On each thigh of a measuring exoskeleton, a fore-and-aft crossbar holds two arms, one at each end. Each arm carries a force sensor. This piece is the root of an arm.

Distances are in mm from the crossbar's middle.
- The crossbar is 21 square inside, and ends at 47 behind and 53 in front. Upright M5 bolts cross it at 21 and 41.
- At the front end the side walls are cut away from 12 outward. With the bolt at 41 drawn, the arm must swing out sideways on the bolt at 21.
- A 20 mm wide angle bracket laps the piece's side from 64 to 88, on two M5 bolts.
- The sensor's pad pushes with 196 N, parallel to the crossbar and 101 to one side of it.
- 40 a year, the same piece front and rear.

The swing sets the inner end. A piece that began 10 mm from the crossbar's middle would catch its inner corner on the side wall as it turned. Starting at 13 mm, it passes.

The section is 20 × 20 × 1.5 mm tube, which slides into the 21 mm opening and leaves room for thin shims. The pad's push makes 196 N × 101 mm = 20 N·m. Across a bracket hole the section modulus is about 440 mm³, so the stress is 45 MPa and mild steel S235 will do.

The outer end is at 88 mm, flush with the bracket's lap, for a sawn length of 75 mm. The bracket's two 5.5 mm holes lie on a diagonal, 11 mm apart along the tube and 6 mm across it, which fits two bolts in a narrow bracket and stops it turning. Two upright 5.5 mm holes take the crossbar's bolts. Two 4.5 mm side holes are spare. One jig drills them all.

CAD program (FreeCAD, mm):

```python
"""Thigh slider."""

import FreeCAD as App
import Part
from FreeCAD import Vector

X = Vector(1, 0, 0)
Z = Vector(0, 0, 1)
TUBE = (20, 20, 1.5, 3)  # width, height, wall and outer corner radius
M4_HOLE = 4.5
M5_HOLE = 5.5
PAIR = ((5.5, 3), (-5.5, -3))  # two bolts on a diagonal: along and across a tube
BAR_BOLTS_Y = (21, 41)
SLIDER_START = 13
SLIDER_SPARE_Y = (31, 51)
ANGLE_BOLT = 11.5
SLIDER_END = 88

w, h, wall, r = TUBE


def across(at, along, d, width=w):
    """A hole through both walls of a tube; at lies on the tube's middle."""
    return Part.makeCylinder(d / 2, width, Vector(*at) - along * (width / 2), along)


def rounded_bar(w, h, r):
    length = SLIDER_END - SLIDER_START
    bar = Part.makeBox(w, length, h, Vector(-w / 2, SLIDER_START, -h / 2))
    corners = [e for e in bar.Edges if e.BoundBox.YLength > length / 2]
    return bar.makeFillet(r, corners)


bores = [
    *[across((0, y, 0), Z, M5_HOLE) for y in BAR_BOLTS_Y],
    *[across((0, SLIDER_END - ANGLE_BOLT + dy, z), X, M5_HOLE) for dy, z in PAIR],
    *[across((0, y, 0), X, M4_HOLE) for y in SLIDER_SPARE_Y],
]

tube = rounded_bar(w, h, r).cut(rounded_bar(w - 2 * wall, h - 2 * wall, r - wall))
for bore in bores:
    tube = tube.cut(bore)

result = tube
Part.show(result)
```
